Two cross beams carry the body of a tracked sprayer on its track frames, and this part is one of them. Measured from the machine's centre line, it is welded at both ends to upright plates whose faces stand at ±476 mm, while two posts, 60 mm wide, stand on its top at ±390 mm, two braces are welded to its side, and a loaded battery tray of about 100 kg, shared by both beams, bolts up against its underside with M8 bolts at 0 and ±250 mm, reached from below only. The busier beam bears 1,300 kg in jolts of 3 g, and the ground pushes back at the tracks' middle, ±560 mm; it works in mud and spray, and 300 are needed a year.

Each post brings 1,300 × 9.81 × 3 / 2 = 19 kN. The ground's push lies 170 mm further out, so the beam bends with 3.3 kN m all the way between the posts. I take square tube, 80 × 80 × 4 in S235, because it also resists twist when one track climbs a stone. At the weakest section, through a bolt hole in the lower wall, the stress is about 130 MPa, against a yield of 235.

The tube is sawn square to 952 mm, which fills the space between the plates and leaves a plain weld all round. Nobody can hold a nut inside a closed tube, so the three tray bolts get blind rivet nuts. Their 11 mm holes go through the lower wall only, and the upper wall stays whole.

The part in build123d (millimetres):

```python
"""Beam, along z from its left end: the machine's centre line lies at z = 476, and the underside faces -y."""

import math
from build123d import *

BEAM = (80, 80, 4)
TRAY_BOLT_X = (-250, 0, 250)
RIVET_NUT_HOLE = {6: 9, 8: 11}
TRACK_X = 560  # half the gauge
WALL_T, WALL_GAP = 12, 144  # each track frame has two upright plates: their thickness, and the gap between them
WALL_OUT = WALL_GAP / 2 + WALL_T
FRAME_X = TRACK_X - WALL_OUT  # inboard face of the track frame
UP = (0, 0, 1)
AHEAD = (0, 1, 0)
ON_FACE = (Align.CENTER, Align.CENTER, Align.MIN)


def at(point, z=UP, x=None):
    """A place whose z axis, and x axis if it matters, point as given."""
    return Location(Plane(origin=tuple(point), z_dir=tuple(z), **({"x_dir": tuple(x)} if x else {})))


def holes(d, points, way, depth):
    with Locations(*[at(p, way) for p in points]):
        Cylinder(d / 2, depth, align=ON_FACE, mode=Mode.SUBTRACT)


def tube_section(size):
    w, h, wall = size
    with BuildSketch(mode=Mode.PRIVATE) as section:
        RectangleRounded(w, h, 2 * wall)
        RectangleRounded(w - 2 * wall, h - 2 * wall, wall, mode=Mode.SUBTRACT)
    return section.sketch


def sawn(size, length, start=0, end=0):
    """Rectangular tube along z from 0, its ends mitred about y."""
    with BuildPart(mode=Mode.PRIVATE) as tube:
        extrude(Plane.XY.offset(-100) * tube_section(size), length + 200, UP)
        split(bisect_by=Plane((0, 0, 0), z_dir=(-math.tan(math.radians(start)), 0, 1)), keep=Keep.TOP)
        split(bisect_by=Plane((0, 0, length), z_dir=(-math.tan(math.radians(end)), 0, 1)), keep=Keep.BOTTOM)
    return tube.part


BEAM_NUTS = [(0, -BEAM[1] / 2, FRAME_X + x) for x in TRAY_BOLT_X]

with BuildPart() as beam:
    add(sawn(BEAM, 2 * FRAME_X))
    holes(RIVET_NUT_HOLE[8], BEAM_NUTS, AHEAD, BEAM[2] + 1)

result = beam.part
```
